Two levelling links keep a jack's saddle upright. This pin joins them to the saddle's bracket.

All positions are from the jack's middle plane, the same on both sides:
- bracket legs from 39.5 to 49.5 mm, with 25 mm holes;
- links from 50.5 to 65.5 mm, with 25 mm eyes that turn on the pin;
- frame plates from 74 mm outward. The pin moves up and down between them.

With the full load at the saddle's edge, each link pushes with 71 kN. The links must not work off the pin. The pin is fitted after the arm, sideways through a 27 mm hole in either frame plate, and must come out the same way for repair. The joint gets wet and gritty. We build 600 jacks a year, with one pin in each.

The links push outside the bracket's legs, so the pin bends. From the middle of a link to the middle of a leg is 13.5 mm, and 71 kN × 13.5 mm over 1,497 mm³ gives 640 MPa. S355 would yield, so the pin is 42CrMo4, hardened to about 40 HRC and ground.

It is 24.8 mm in diameter. That leaves 0.2 mm in the holes, so it slides through four pieces that never line up perfectly.

A head would not pass the 27 mm access hole, so both ends are alike, with a standard circlip groove 0.5 mm outside each link. The grooves lie beyond the loaded length and don't weaken it. The pin is 140 mm long and ends 4 mm short of each frame plate. Chamfers of 1 mm help it find the holes.

CAD program (CadQuery, mm):

```python
"""Link pin."""

import cadquery as cq

PLAY = 0.2
GAP = 0.5
ROOM, WIDE_ROOM = 1, 1.5  # beside rolled plate; beside a bent leg
CIRCLIPS = {12: (11.5, 1, 2.1), 25: (23.9, 1.2, 3), 30: (28.6, 1.5, 3.5), 35: (33, 1.5, 3.9)}  # DIN 471: groove, thickness, width
CHEEK_Y = 23
CHEEK_T = 15
CHEEK_OUT = CHEEK_Y + CHEEK_T
LINK_PIN_D = 25
LINK_T = 15
LINK_PIN_END = 4.5
BRACKET_T = 10
BRACKET_Y = CHEEK_OUT + WIDE_ROOM + BRACKET_T
LINK_Y = BRACKET_Y + ROOM
LINK_OUT = LINK_Y + LINK_T


def circlip_groove(d, start, way=1):
    root, thickness, _ = CIRCLIPS[d]
    return (
        cq.Workplane("XY", origin=(0, 0, start))
        .circle(d / 2 + 1)
        .circle(root / 2)
        .extrude(way * (thickness + 0.1))
    )


d = LINK_PIN_D
half = LINK_OUT
end = LINK_PIN_END
play = PLAY

pin = (
    cq.Workplane("XY")
    .circle((d - play) / 2)
    .extrude(half + end, both=True)
    .edges("<Z or >Z")
    .chamfer(1)
)
for side in (1, -1):
    pin = pin.cut(circlip_groove(d, side * (half + GAP), side))

result = pin
```
